A toothed belt runs on the outer side of a robot's wrist, where parts and pallets may knock against it. Something has to cover it.

Measured from the axis of the larger pulley, back along the arm:
- The machined face to seat on has round ends of 104 mm radius, about 0 and 346 mm.
- M5 threads in that face: on the centre line at -94 and 440 mm, and 94 mm to either side at 0, 173 and 346 mm.
- Pulleys and their end discs stand up to 31 mm out of the face. They turn at up to 2230 rpm and must not be touched.
- A 2 mm rubber gasket, pressed to 1.6 mm, seals the joint to IP54.
- The further it stands out, the more the wrist collides; 45 mm is the limit.
- Light, and removable to reach the belt. 300 a year.

Knocks rule out thin sheet, and 300 a year is few for a mould of this size. So I sand cast it in A356 and mill the rim flat for the gasket.

The outline follows the seat, with ends of 103 mm radius. The walls are 6 mm and lean 3°, so that the pattern draws. The cover is 38 mm high and has 32 mm of depth inside. With the gasket's 1.6 mm the roof clears the pulley discs by 2.6 mm.

Eight bosses of 17 mm stand at the threads and merge with the wall. They widen the rim where the screws press the gasket. Straight sides, 32 mm deep, would tear the sand when the pattern is drawn. So the bosses have the walls' 3° too, and grow from 17 mm at the rim to 20.4 mm at the roof. The screw heads sit 22 mm down in 10 mm counterbores, so nothing stands out to catch, and M5 x 25 is long enough.

The outer edge is rounded 12 mm and the inner one 6 mm, which keeps the wall even round the corner.

CAD program (build123d, mm):

```python
"""Belt cover. The milled rim lies on z = 0 with the roof above it. The larger pulley's axis is the z axis, and back along the arm is -x."""

import functools
import math
from typing import NamedTuple
from build123d import *

SHOULDER_OUT, SHOULDER_UP = 400, 621.5
ARM_LENGTH = 1200
FOREARM_SIDE, FOREARM_UP = -135, 250
FOREARM_LENGTH = 1666
GROUND = Location()
SHOULDER = Pos(0, -SHOULDER_OUT, SHOULDER_UP)
ELBOW = SHOULDER * Pos(0, 0, ARM_LENGTH)
WRIST = ELBOW * Pos(FOREARM_SIDE, -FOREARM_LENGTH, FOREARM_UP)
STOCK = 4  # on the machined faces of castings
FLAT_CORNER = 10
DRILL_POINT = math.tan(math.radians(31))  # of a 118 degree drill, for each mm of radius
GASKET_GAP = 1.6
PITCH = {3: 0.5, 4: 0.7, 5: 0.8, 6: 1, 8: 1.25, 10: 1.5, 12: 1.75, 16: 2, 20: 2.5}
TAP_DRILL = {3: 2.5, 4: 3.3, 5: 4.2, 6: 5, 8: 6.8, 10: 8.5, 12: 10.2, 16: 14, 20: 17.5}
CLEARANCE = {3: 3.4, 4: 4.5, 5: 5.5, 6: 6.6, 8: 9, 10: 11, 12: 13.5, 16: 17.5}
COUNTERBORE = {4: 8, 5: 10, 6: 11, 8: 15, 10: 18, 12: 20, 16: 26}
CUT = Mode.SUBTRACT


def up(z, x=0, y=0):
    return Plane((x, y, z), (1, 0, 0), (0, 0, 1))


def down(z, x=0, y=0):
    return Plane((x, y, z), (1, 0, 0), (0, 0, -1))


def left(x, y=0, z=0):
    return Plane((x, y, z), (0, -1, 0), (-1, 0, 0))


def box(u0, u1, v0, v1, r=0):
    return [(u0, v0, r), (u1, v0, r), (u1, v1, r), (u0, v1, r)]


class Bore(NamedTuple):
    """A round seat or spot face, with its floor on the plane."""
    plane: Plane
    d: float
    depth: float
    cored: float = 0  # hollow already to this diameter
    lead: float = 0  # chamfer at the mouth: the seat is a fit


class Flat(NamedTuple):
    """A milled pad, with its floor on the plane."""
    plane: Plane
    length: float
    width: float
    depth: float = STOCK + 1
    free: bool = False  # all round
    corner: float = FLAT_CORNER


class Holes(NamedTuple):
    """Drilled holes, with their mouths on the plane."""
    plane: Plane
    spots: list
    d: float
    depth: float
    tapped: float = 0  # depth of the thread
    counterbore: float = 0
    sunk: float = 0
    through: bool = False
    reamed: bool = False


class Bolts(NamedTuple):
    """A set of screws, with their heads bearing on the plane."""
    size: int
    length: float
    plane: Plane
    spots: list
    grip: float
    frame: Location = GROUND
    standard: str = "ISO4762"

    def clear(self, sunk=0, plane=None, grip=None):
        return Holes((plane or self.plane).offset(sunk), self.spots, CLEARANCE[self.size], (grip or self.grip) + sunk,
                     counterbore=COUNTERBORE[self.size] if sunk else 0, sunk=sunk, through=True)

    def tapped(self, through=0, plane=None):
        thread = through or math.ceil(self.length - self.grip + 2 * PITCH[self.size])
        return Holes(plane or self.plane.offset(-self.grip), self.spots, self.size, through or thread + math.ceil(2 * PITCH[self.size]), thread, through=bool(through))

    def places(self):
        return [self.frame * self.plane.location * Pos(*spot) for spot in self.spots]


def outline(points, plane=Plane.XY):
    """A sketch through (u, v) or (u, v, corner radius)."""
    with BuildSketch(plane) as sketch:
        Polygon(*[p[:2] for p in points], align=None)
        for u, v, *r in points:
            if r and r[0]:
                fillet(sketch.vertices().sort_by_distance((u, v, 0))[0], r[0])
    return sketch.sketch


def slab(points, plane, z0, z1, mode=Mode.ADD):
    return extrude(outline(points, plane.offset(z0)), z1 - z0, dir=plane.z_dir, mode=mode)


def turned(profile, plane=Plane.XY, mode=Mode.ADD):
    """Revolves (radius, height[, corner radius]) about the plane's z."""
    return revolve(outline(profile, Plane(plane.origin, plane.x_dir, -plane.y_dir)), Axis(plane.origin, plane.z_dir), mode=mode)


def slot(d, plane, u0, u1):
    with BuildSketch(plane) as sketch:
        with Locations(((u0 + u1) / 2, 0)):
            SlotCenterToCenter(u1 - u0, d)
    return sketch.sketch


def cutters(feature):
    """The room that a bore, a flat or a set of holes takes out."""
    f = feature
    if isinstance(f, Flat):
        return [slab(box(-f.length / 2, f.length / 2, -f.width / 2, f.width / 2, f.corner), f.plane, 0, f.depth, Mode.PRIVATE)]
    if isinstance(f, Bore):
        r = f.d / 2
        mouth = [(r, f.depth - f.lead), (r + f.lead, f.depth)] if f.lead else [(r, f.depth)]
        return [turned([(0, 0), (r, 0), *mouth, (0, f.depth)], f.plane, Mode.PRIVATE)]
    r = (TAP_DRILL[f.d] if f.tapped else f.d) / 2
    profile = [(r, -f.depth), (0, -f.depth - (0 if f.through else r * DRILL_POINT)), (0, 0)]
    if f.sunk:
        profile += [(f.counterbore / 2, 0), (f.counterbore / 2, -f.sunk), (r, -f.sunk)]
    elif 0 < f.tapped < f.depth:
        profile += [(f.d / 2, 0), (f.d / 2, -f.tapped), (r, -f.tapped)]
    else:
        profile = [(f.d / 2, -f.depth), *profile[1:], (f.d / 2, 0)]
    hole = turned(profile, mode=Mode.PRIVATE)
    return [f.plane.location * Pos(*spot) * hole for spot in f.spots]


def machine(*features):
    """Cuts the features from the piece that is being built: first the seats, then the holes."""
    for kinds in ((Bore, Flat), Holes):
        rooms = [room for f in features if isinstance(f, kinds) for room in cutters(f)]
        if rooms:
            add(rooms, mode=CUT)


def every(setups):
    return [feature for features in setups.values() for feature in features]


CHEEK_LENGTH = 346
CHEEK_OUTSIDE = -208
BELT_COVER_R, BELT_COVER_HEIGHT, BELT_COVER_WALL, BELT_COVER_SEAT, BELT_COVER_BOSS = 103, 38, 6, 16, 17
BELT_COVER_AT = left(CHEEK_OUTSIDE - GASKET_GAP)
BELT_COVER = Bolts(5, 25, BELT_COVER_AT.offset(BELT_COVER_SEAT), [(94, 0), (-CHEEK_LENGTH - 94, 0), *[(-y, z) for y in (0, 173, CHEEK_LENGTH) for z in (94, -94)]],
                   BELT_COVER_SEAT + GASKET_GAP, WRIST)


def belt_room():
    with BuildPart() as room:
        extrude(slot(2 * (BELT_COVER_R - BELT_COVER_WALL), up(-STOCK), -CHEEK_LENGTH, 0), BELT_COVER_HEIGHT - BELT_COVER_WALL + STOCK, taper=3)
        fillet(room.faces().sort_by(Axis.Z)[-1].edges(), 12 - BELT_COVER_WALL)
        r, lean = BELT_COVER_BOSS / 2, math.tan(math.radians(3))  # the bosses widen from the rim to the roof, so that they draw like the walls
        for spot in BELT_COVER.spots:
            turned([(0, -STOCK), (r - STOCK * lean, -STOCK), (r + BELT_COVER_HEIGHT * lean, BELT_COVER_HEIGHT), (0, BELT_COVER_HEIGHT)], up(0, *spot), CUT)
    return room.part


@functools.cache
def belt_cover_casting():
    with BuildPart() as cover:
        extrude(slot(2 * BELT_COVER_R, up(-STOCK), -CHEEK_LENGTH, 0), BELT_COVER_HEIGHT + STOCK, taper=3)
        fillet(cover.faces().sort_by(Axis.Z)[-1].edges(), 12)
        add(belt_room(), mode=CUT)
    return cover.part


BELT_COVER_CUTS = {
    "rim": [Flat(down(0, -CHEEK_LENGTH / 2), CHEEK_LENGTH + 2 * BELT_COVER_R + 2, 2 * BELT_COVER_R + 10, free=True)],
    "top": [BELT_COVER.clear(BELT_COVER_HEIGHT - BELT_COVER_SEAT, up(BELT_COVER_SEAT), BELT_COVER_SEAT)],
}

with BuildPart() as cover:
    add(belt_cover_casting())
    machine(*every(BELT_COVER_CUTS))

result = cover.part
```
